Second link of a robot arm, joining its upright base joint to its level shoulder joint. Origin: where the two axes cross; z up, x along the shoulder axis.

- Below: a disc 87.96 across and 12 high, its lower face at z -112, with eight M3 threads in its rim, every 45°. The arm's foot under it is 100 across.
- At the side: a joint cartridge 90 across slides in from x = 66 to a seat at x = 24, held by eight M3 screws on an 84 mm circle, first at 22.5°. Its motor, 74 across, and its boards reach 54 mm behind the seat. The next link, 100 across, starts at x = 67.
- Three thin leads come up the base axis to the boards, which must stay reachable from behind.

Peak moment is 107 N m about either axis. The arm is splashed and wiped down, so no ledges or open screw pockets on top. 50 a year; no money for dies.

A closed, rounded shell with two bores at right angles is a casting's shape. At 50 a year I sand-cast it in A356, mill the seats, and paint it white.

Strength does not set the wall. In a 100 mm tube with 3.5 mm of wall, 107 N m makes about 4 MPa. I keep 3.5 mm as a thin wall that still pours in sand, and thicken it only round the openings.

The side bore is 90 mm and 42 deep, which leaves 5 mm round the cartridge. Behind its seat it narrows to 75 for the motor, and the threads are 8 mm deep. The lower bore is 88 mm and fits over the disc. Eight countersunk M3 screws go in radially, so no flange sticks out; at 107 N m about the base axis each takes 107 / 0.044 / 8 = 304 N. The same moment about the shoulder axis tilts the link on the disc, and the worst screw takes up to 107 / 0.044 / 4 = 608 N. A stainless M3 of class 70 shears at about 5.03 x 0.6 x 700 = 2100 N, so they hold.

At the back, a recess 54 across at x = -39 takes a cover. Inside it a 40 mm opening reaches the boards, which end near x = -30. Three M2.5 threads on a 47 mm circle hold the cover.

CAD program (FreeCAD, mm):

```python
"""Shoulder."""

import FreeCAD as App
import Part
from FreeCAD import Vector
from math import cos, radians, sin, tan


def ring_of(count, circle, start=0):
    """Evenly spaced spots on a circle of that diameter."""
    return [(circle / 2 * cos(radians(start + 360 * k / count)), circle / 2 * sin(radians(start + 360 * k / count))) for k in range(count)]


PITCH = {3: 0.5}
CLEAR = {3: 3.4}
LEAD_IN = 0.5
LINK_WALL, SEAM = 3.5, 1

# The large joint cartridge. Its z runs toward the output, from the seat in the link.
OUTER = 90  # reducer
LENGTH = 29
STATOR = 70  # motor
CASE_FLANGE = 4
FLANGE_T = 10
BOLT_CIRCLE = OUTER - 6
CASE = STATOR + 4
ROLL = OUTER - 2
DEPTH = CASE_FLANGE + LENGTH + FLANGE_T - SEAM

ROLL_H = 12
SEAT_T = 12
SEAT_THREAD = 8
CAP_RIM = 7
CAP_RING_T = 6
CAP_RADIUS = 27
J1_SEAM, J2_SEAM = -113, 66
SHOULDER_ROWS = [
    ((-50, 0, -112), (50, 0, -112), (0, 50, 0), 2),
    ((-50, 0, -102), (50, 0, -102), (0, 50, 0), 2),
    ((-50, 0, -90), (50, 0, -90), (0, 50, 0), 2),
    ((-49, 0, -55), (50, 0, -68), (0, 50, 0), 2),
    ((-48, 0, -12), (50, 0, -57), (0, 50, 0), 2.4),
    ((-48, 0, 52), (50, 0, -52), (0, 50, 0), 2.8),
    ((-24, 0, 58), (52, 0, -50), (0, 50, 0), 2.2),
    ((12, 0, 52), (54, 0, -50), (0, 50, 0), 2),
    ((50, 0, 50), (58, 0, -50), (0, 50, 0), 2),
    ((66, 0, 50), (66, 0, -50), (0, 50, 0), 2),
]


def plane(origin, x_dir, z_dir):
    x, z = Vector(*x_dir), Vector(*z_dir)
    return App.Placement(Vector(*origin), App.Rotation(x, z.cross(x), z, "ZXY"))


def turned_solid(profile, on):
    section = Part.Face(Part.makePolygon([Vector(r, 0, z) for r, z in profile + profile[:1]]))
    solid = section.revolve(Vector(0, 0, 0), Vector(0, 0, 1), 360)
    solid.Placement = on
    return solid


def sink(shape, on, spots, profile):
    return shape.cut([turned_solid(profile, on * App.Placement(Vector(x, y, 0), App.Rotation())) for x, y in spots])


def holes(shape, on, spots, d, depth):
    return sink(shape, on, spots, [(0, -depth), (d / 2, -depth), (d / 2, 0.1), (0, 0.1)])


def countersunk(shape, on, spots, screw, depth, below=0):
    r, head = CLEAR[screw] / 2, 1.12 * screw + below
    return sink(shape, on, spots, [(0, -depth), (r, -depth), (r, r - head), (head + 0.1, 0.1), (0, 0.1)])


def tapped(shape, on, spots, screw, depth):
    """Blind threads, drilled two pitches deeper."""
    r, core, end = screw / 2, (screw - PITCH[screw]) / 2, depth + 2 * PITCH[screw]
    return sink(shape, on, spots, [(0, -end - drill_tip(2 * core, 140)), (core, -end), (core, -depth), (r, -depth), (r, 0.1), (0, 0.1)])


def drill_tip(d, angle):
    return d / 2 / tan(radians(angle / 2))


def radial(angle, r, z):
    """The plane that touches a cylinder about z."""
    c, s = cos(radians(angle)), sin(radians(angle))
    return plane((r * c, r * s, z), (0, 0, 1), (c, s, 0))


ROLL_ANGLES = range(0, 360, 45)


def blended(rows, count):
    """Sections at even steps along the smooth curve that the rows steer."""
    flat = [[*a, *b, *half, full] for a, b, half, full in rows]
    spans = len(flat) - 3
    knots = [0, 0, 0, *range(spans + 1), spans, spans, spans]
    for step in range(count):
        t = spans * step / (count - 1)
        span = min(int(t), spans - 1)
        near = flat[span:span + 4]
        for depth in 1, 2, 3:
            for k in range(3, depth - 1, -1):
                part = (t - knots[span + k]) / (knots[span + k + 4 - depth] - knots[span + k])
                near[k] = [u + (v - u) * part for u, v in zip(near[k - 1], near[k])]
        yield near[3]


def skin(rows, wall=0, around=48):
    """A link's outside, or with a wall the room within it."""
    net = []
    for row in blended(rows, 5 * len(rows)):
        a, b, half, full = Vector(*row[0:3]), Vector(*row[3:6]), Vector(*row[6:9]), row[9]
        net.append([(a + b) * 0.5 + ((a - b) * 0.5 * c + half * s) * (1 / (abs(c) ** full + abs(s) ** full) ** (1 / full)) for c, s in ring_of(around, 2, 180)])
    outward = (net[1][0] - net[0][0]).cross(net[0][1] - net[0][-1]).dot(net[0][0] - net[0][around // 2])
    sections = []
    for i, loop in enumerate(net):
        if 0 < i < len(net) - 1:
            inward = [(net[i + 1][k] - net[i - 1][k]).cross(loop[(k + 1) % around] - loop[k - 1]) * -outward for k in range(around)]
        else:
            inward = [loop[k - around // 2] - loop[k] for k in range(around)]
        points = [point + way.normalize() * wall for point, way in zip(loop, inward)]
        sections.append(points + points[:1])
    surface = Part.BSplineSurface()
    surface.approximate(Points=sections, DegMin=3, DegMax=3, Continuity=2, Tolerance=0.05, ParamType="ChordLength")
    side = surface.toShape()
    shell = Part.Shell([side] + [Part.Face(Part.Wire([rim])) for rim in side.Edges if rim.isClosed()])
    shell.sewShape()
    solid = Part.Solid(shell)
    if not solid.isValid():
        solid.fix(1e-7, 1e-7, 1e-3)
    return solid


# The openings of the link. Each plane looks out of the link.
seat = plane((J2_SEAM - DEPTH, 0, 0), (0, 1, 0), (1, 0, 0))  # takes a cartridge
roll = plane((0, 0, J1_SEAM + SEAM), (1, 0, 0), (0, 0, -1))  # sits on an output flange
cap = plane((-39, 0, 0), (0, 0, 1), (-1, 0, 0))  # takes a cover

# The metal that a mouth needs within the wall.
bosses = [
    turned_solid([(0, -SEAT_T), (BOLT_CIRCLE / 2, -SEAT_T), (OUTER / 2 + 4, -SEAT_T - 7), (OUTER / 2 + 4, DEPTH + 1), (0, DEPTH + 1)], seat),
    turned_solid([(0, -ROLL_H - 4), (ROLL / 2 - 4, -ROLL_H - 4), (ROLL / 2 + 5, -ROLL_H - 10), (ROLL / 2 + 5, 1), (0, 1)], roll),
    turned_solid([(0, -CAP_RING_T), (CAP_RADIUS + 3.5, -CAP_RING_T), (CAP_RADIUS + 3.5, 30), (0, 30)], cap),
]
room = skin(SHOULDER_ROWS, LINK_WALL)
for boss in bosses:
    room = room.cut(boss)

ROLL_SINK = 0.3

casting = skin(SHOULDER_ROWS).cut(room)

bore, clear = OUTER / 2, CASE / 2 + 0.5
casting = sink(casting, seat, [(0, 0)], [(0, -SEAT_T - 1), (clear, -SEAT_T - 1), (clear, 0), (bore, 0), (bore, DEPTH - LEAD_IN), (bore + 1, DEPTH + LEAD_IN), (0, DEPTH + LEAD_IN)])
casting = tapped(casting, seat, ring_of(8, BOLT_CIRCLE, 22.5), 3, SEAT_THREAD)

bore = ROLL / 2
casting = sink(casting, roll, [(0, 0)], [(0, -ROLL_H - 5), (bore - 4, -ROLL_H - 5), (bore - 4, -ROLL_H), (bore, -ROLL_H), (bore, -LEAD_IN), (bore + 1, LEAD_IN), (0, LEAD_IN)])
for angle in ROLL_ANGLES:
    casting = countersunk(casting, roll * radial(angle, OUTER / 2 + 5, -ROLL_H / 2), [(0, 0)], 3, 8, ROLL_SINK)

casting = sink(casting, cap, [(0, 0)], [(0, -CAP_RING_T - 1), (CAP_RADIUS - CAP_RIM, -CAP_RING_T - 1), (CAP_RADIUS - CAP_RIM, 0), (CAP_RADIUS, 0), (CAP_RADIUS, 30), (0, 30)])
casting = holes(casting, cap, ring_of(3, 2 * CAP_RADIUS - CAP_RIM), 2.5, CAP_RING_T + 0.5)

result = casting.removeSplitter()
Part.show(result)
```
